Behind the brake of a robot joint sit two encoder rings, their reader, a small bearing and the drive board. One part must hold the last three and shield the encoders.

All heights are from the brake's back face, z = 0, on the joint's axis.

- Brake: 78 mm across. Three M3 × 35 screws on a 70 mm circle at 30°, 150° and 270° go through it into threads that run from z = -23.5 to -17.
- Encoder rings: up to 46 mm across, tracks at z = 6.
- Reader: 61.4 mm across, its back at z = 10, two M2 screws on a 54 mm circle at 60° and 180°. Its cable, 2 mm thick, leaves at 245°.
- Bearing 20 × 27 × 4, next to the reader's plane; it steadies a slowly turning tube.
- Drive board: three M3 standoffs with 6 mm studs, on the 70 mm circle at 90°, 210° and 330°.

Keep within 86 mm across and below z = 16. The reader's air gap is 0.5 mm. Quantity: 1,800 a year.

With a 0.5 mm air gap, the reader's seat must be true to the brake's face, and the bearing true to the axis. A cup turned from 6061-T6 gives these faces together; drilling and a milled slot finish it.

A skirt 2 mm long fits over the brake at 78.04 mm and centres the cup. The wall runs from 62 to 81 mm across. That clears the reader inside and gives the 70 mm screw circle enough metal on both sides. It also closes off the encoders.

The floor lies at z = 10, against the reader's back, and is 5.5 mm thick: 4 mm for the bearing's seat and 1.5 mm for its shoulder. The back is at z = 15.5.

The brake's screw heads sink into 3.5 mm counterbores, so that an M3 × 35 reaches 6 mm into its thread. The standoffs' blind threads lie between them in the same wall. A 6 mm slot at 245° lets the reader's cable out.

The part in OpenSCAD (millimetres):

```openscad
// Large carrier. z = 0 is the housing's mouth; the brake's back face, from which the brief measures, lies at z = 98.

$fn = 180;
eps = 0.01;

LEAD = 0.5;  // lead-in chamfer of bores and spigots
SLIP = 0.02;  // off the radius of a pilot
JOURNAL = 0.005;  // on the radius of a bearing's seat
CLEAR = 3.4;  // clearance hole of M3
PITCH = 0.5;  // of M3
BRAKE_ANGLES = [30, 150, 270];
BOARD_ANGLES = [90, 210, 330];
READER_ANGLES = [60, 180];
ENCODER_ANGLE = 245;
BLIND = 7.5;  // depth of blind M3 threads
LIP = 1.5;  // width of bearing shoulders
WASHER = 1;  // width of the fitted wave washer
THIN_W = 4;  // width of the rear and tail bearings
WELL_D = 6;  // counterbores of the brake's screws
WELL_DEEP = 3.5;
READER_T = 1.5;
READER_SLOT = 6;
SENSOR_H = 2;
AIR_GAP = 0.5;  // a gauge on the brake's face sets the rings to this gap

// Frameless motor, shaft and casing
casing_z = 41;
stack = 20;
overhang = 5.5;
stack_z = casing_z + 1.5 + overhang;
stack_end = stack_z + stack;
wall_z = stack_end + overhang + 1;
brake_z = wall_z + THIN_W + WASHER + LIP;
tail_bearing_r = 13.5;  // 6704: outer radius

// Brake, encoders and drive board
brake_r = 39;
brake_l = 17;
brake_bolt_r = 35;
carrier_z = brake_z + brake_l;
track_z = carrier_z + 6;  // the plane of both encoder tracks
floor_z = track_z + AIR_GAP + SENSOR_H + READER_T;
back_z = floor_z + THIN_W + LIP;
carrier_in = brake_bolt_r - 4;
reader_bolt_r = 27;

// Places on a bolt circle.
module places(radius, angles, z = 0) {
    for (angle = angles)
        rotate([0, 0, angle]) translate([radius, 0, z]) children();
}

// The full diameter of the tap drill runs three pitches past a blind thread.
function drill_depth(deep) = deep + 3 * PITCH;

// A blind thread that goes down from z = 0, with its tap drill's point.
module tapped(d, deep) {
    core = (d - PITCH) / 2;
    end = drill_depth(deep);
    rotate_extrude()
        polygon([
            [0, eps], [d / 2, eps], [d / 2, -deep], [core, -deep],
            [core, -end], [0, -end - 0.36 * core]
        ]);
}

// Stands on the brake, hides the encoders, and carries the tail bearing and the drive board.
module carrier_section() {
    seat = tail_bearing_r - JOURNAL;
    skirt = carrier_z - 2;
    pilot = brake_r + SLIP;
    outer = brake_r + 1.5;
    lead = 0.3;
    polygon([
        [pilot, skirt + lead], [pilot + lead, skirt],
        [outer, skirt],
        [outer, back_z - LEAD], [outer - LEAD, back_z],
        [seat - 1.2, back_z], [seat - 1.2, back_z - LIP],
        [seat, back_z - LIP],
        [seat, floor_z + lead], [seat + lead, floor_z],
        [carrier_in, floor_z], [carrier_in, carrier_z],
        [pilot, carrier_z]
    ]);
}

difference() {
    rotate_extrude() carrier_section();

    places(brake_bolt_r, BRAKE_ANGLES, carrier_z - eps)
        cylinder(d = CLEAR, h = back_z - carrier_z + 2 * eps);
    places(brake_bolt_r, BRAKE_ANGLES, back_z - WELL_DEEP)
        cylinder(d = WELL_D, h = WELL_DEEP + eps);
    places(brake_bolt_r, BOARD_ANGLES, back_z)
        tapped(3, BLIND);
    places(reader_bolt_r, READER_ANGLES, floor_z - eps)
        cylinder(r = 1, h = back_z - floor_z + 2 * eps);

    // way out for the encoder's cable
    places(brake_bolt_r, [ENCODER_ANGLE], carrier_z - 2 - eps)
        translate([-7, -READER_SLOT / 2, 0])
            cube([14, READER_SLOT, floor_z - carrier_z + 2 + eps]);
}
```
